This cross-member takes the load from a trolley's two side rails and passes it to the two hangers that hold the wheel axle. Take z = 0 at the rails' lower edges, y = 0 at the trolley's centreline.

The rails are 3 mm L-sections with outer faces at y = ±187.5. Their top flanges start at z = 37. Inside each stands a flat bar, 5 thick and 20 high, whose inner face is at y = ±179.5. Over the axle, a deck screw comes down through each rail's top flange at y = ±167.5 and ends at z = 33. The hangers are channels 50 wide along the trolley; they come up from below between y = 74 and 99 on each side. The tyres reach z = -22 between y = 105 and 165.

Each rail presses down with 1,715 N of payload. Mop water gets in. Quantity: 2,000 a year.

The rails press down 87 mm outboard of the hangers, which gives 1,715 N x 87 mm = 149 N m. A channel 64 wide, folded from 3 mm S355 sheet, has 2,340 mm³ at its upper edges and stands at 64 MPa.

It opens upward. Its flanges rise 36.5 mm between the bars and stop 0.5 mm below the rails' top flanges, so they cannot hold the rails off their seats. The web runs on past the flanges as a 46 mm wide tab at each end, and the rails rest on these tabs instead of hanging on welds. The tab fits the 49 mm flat between the bends.

The blank is laser-cut and bent twice, with a 4.5 mm inside radius. Two 10 mm holes at y = ±167.5 drain the trough.

The part in OpenSCAD (millimetres):

```openscad
// Axle bearer. Its flanges butt on the stiffeners; these and the side rails lie on the two tabs.
//
// Here z = 0 is the web's underside, 3 mm below the rails' lower edges.

$fn = 96;

WIDTH = 375;
SCREW_INSET = 20;
SCREW_Y = WIDTH / 2 - SCREW_INSET;
RAIL_H = 40;
RAIL_T = 3;
STIFFENER_T = 5;
WELD_GAP = 0.5;
RAIL_INSIDE = RAIL_H - RAIL_T - WELD_GAP;
SHEET_T = 3;
SHEET_R = 4.5;
BEARER_TAB = 46;
BEARER_W = 64;
BEARER_L = WIDTH - 2 * (RAIL_T + STIFFENER_T);  // folded channel between the stiffeners
BEARER_DRAIN_D = 10;
eps = 0.01;

// Rectangle that stands on the x axis, with its two lower corners rounded.
module round_bottom(width, height, r) {
    hull() {
        for (side = [-1, 1])
            translate([side * (width / 2 - r), r])
                circle(r);
        translate([-width / 2, r])
            square([width, height - r]);
    }
}

// Sheet folded to a U that runs along y and stands on z = 0.
module folded_channel(width, height, length) {
    rotate([90, 0, 0])
        linear_extrude(length, center = true)
            difference() {
                round_bottom(width, height, SHEET_R + SHEET_T);
                translate([0, SHEET_T])
                    round_bottom(width - 2 * SHEET_T, height, SHEET_R);
            }
}

module tabs() {
    translate([-BEARER_TAB / 2, -WIDTH / 2, 0])
        cube([BEARER_TAB, WIDTH, SHEET_T]);
}

difference() {
    union() {
        folded_channel(BEARER_W, SHEET_T + RAIL_INSIDE, BEARER_L);
        tabs();
    }
    for (y = [-SCREW_Y, SCREW_Y])
        translate([0, y, -eps])
            cylinder(d = BEARER_DRAIN_D, h = SHEET_T + 2 * eps);
}
```
